Each of a machine's four levelling feet screws into a plate that sticks out from the side of the bed. Please design the stiffener that stands on this plate, two to a foot, 480 a year.

Take the tube's side face as x 0 and the plate's top as z 0. The plate is 12 thick, 130 wide and reaches to x 94, with its outer corners rounded to 12. The foot's M20 stem comes up through it at x 58, in the middle of the width. A 14 mm floor anchor hole lies at x 68, 32 to one side. The tube's side is flat up to z 50 and ends, rounded, at z 58.

If the machine rocks on uneven ground, one foot can carry half its weight, 9 kN. Both plate and tube are weldable mild steel.

The foot pushes up 58 mm away from the tube, so the joint sees 9,000 x 0.058 = 522 N m. Two upright triangles carry this far better than a thicker plate would.

Each is 8 mm S235, laser cut, 80 mm along the plate and 56 mm up the tube. Over the 50 mm that meet the flat of the tube, one gusset alone has a section modulus of 8 x 50² / 6 = 3,330 mm³. Half the moment gives 78 MPa, a third of the yield stress, with the plate's own help left out.

The two thin ends are cut off square, 8 mm high at the nose and 8 mm wide at the top, so that the weld can run round them without melting a point away. The 80 mm length stops before the plate's rounded corners begin. There are no holes and no bends, and the piece has no hand.

The model, in build123d:

```python
"""Foot gusset."""

from build123d import *

def both(half, middle=0):
    return middle - half, middle + half


def across(axis, span):
    return {"X": Plane.YZ.offset(min(span)), "Y": Plane.XZ.offset(-max(span)), "Z": Plane.XY.offset(min(span))}[axis]


def prism(axis, corners, span, mode=Mode.ADD, at=((0, 0),)):
    """Sketches an outline, whose corners may carry a radius, and extrudes it at each place."""
    with BuildSketch() as outline:
        Polygon(*[c[:2] for c in corners], align=None)
        for corner in corners:
            if len(corner) > 2 and corner[2]:
                fillet(outline.vertices().sort_by_distance((*corner[:2], 0))[0], corner[2])
    plane = across(axis, span)
    with BuildSketch(plane) as pattern:
        with Locations(*at):
            add(outline.sketch)
    extrude(pattern.sketch, amount=abs(span[1] - span[0]), dir=plane.z_dir, mode=mode)


with BuildPart() as gusset:
    prism("Y", [(0, 0), (80, 0), (80, 8), (8, 56), (0, 56)], both(4))

result = gusset.part
```
